When a 43 kg battery, 300 mm wide, is pushed back into a field robot, something on each side must catch it at the front and lead it straight. Taking the battery's path as the middle line and measuring forward from its parked centre, the guide stands on a level plate that begins at 232 mm, with M4 threads 165 mm from the middle at 320, 440 and 560; electrical units stand from 179 mm outward, and lugs on the battery pass 24 mm above the plate. At 165/590 an M6 thumb screw goes down through the guide into the plate, and its head must stand in the lugs' way to stop the battery; mud may come in with it, and 20 guides are needed a year.

The battery rubs along this piece, so I make it of acetal, which spares the battery's sides and needs no grease. The shape is a flat outline, so it is milled from 20 mm plate and drilled in the same clamping. A laser is no choice here: it would melt and taper so thick an edge, and acetal catches fire easily and gives off formaldehyde. Turned over, the same piece serves the other side.

The inner face stands 152 mm from the middle, which gives the battery 2 mm a side. From 605 mm forward it flares to 171 mm at 664. The pair's mouth is then 342 mm wide, so the battery can arrive 21 mm off line and still enter. The outer face at 176 mm stays 3 mm off the electrical units.

Height does two jobs. At 20 mm the guide passes 4 mm under the lugs, yet it lifts the thumb screw's head into their path. Three 4.5 mm holes hold the guide, and a 6.6 mm hole at 590 lets the stop screw through, behind the flare, where the section is still 24 mm wide.

The model, in FreeCAD:

```python
"""Battery guide."""

import FreeCAD as App
import Part
from FreeCAD import Vector

BATTERY_W = 300
SHELF_FROM = 232
STRIP_FROM = -664
GUIDE_IN, GUIDE_OUT, GUIDE_H, GUIDE_FLARE, GUIDE_MOUTH = BATTERY_W / 2 + 2, 176, 20, -605, 171  # the guides open from 304 to 342 at the mouth
GUIDE_SCREW_X, GUIDE_SCREW_Y, BATTERY_STOP_Y = 165, (-560, -440, -320), -590
CLEAR = {2.5: 2.9, 3: 3.4, 4: 4.5, 5: 5.5, 6: 6.6, 8: 9, 10: 11, 12: 13.5}

points = [(GUIDE_IN, -SHELF_FROM), (GUIDE_IN, GUIDE_FLARE), (GUIDE_MOUTH, STRIP_FROM), (GUIDE_OUT, STRIP_FROM), (GUIDE_OUT, -SHELF_FROM)]
outline = Part.makePolygon([Vector(x, y, 0) for x, y in points + points[:1]])
guide = Part.Face(outline).extrude(Vector(0, 0, GUIDE_H))
guide = guide.makeFillet(2, [e for e in guide.Edges if e.BoundBox.ZLength > GUIDE_H / 2])

for d, ys in ((CLEAR[4], GUIDE_SCREW_Y), (CLEAR[6], [BATTERY_STOP_Y])):
    for y in ys:
        guide = guide.cut(Part.makeCylinder(d / 2, GUIDE_H + 2, Vector(GUIDE_SCREW_X, y, -1)))

result = guide
Part.show(result)
```
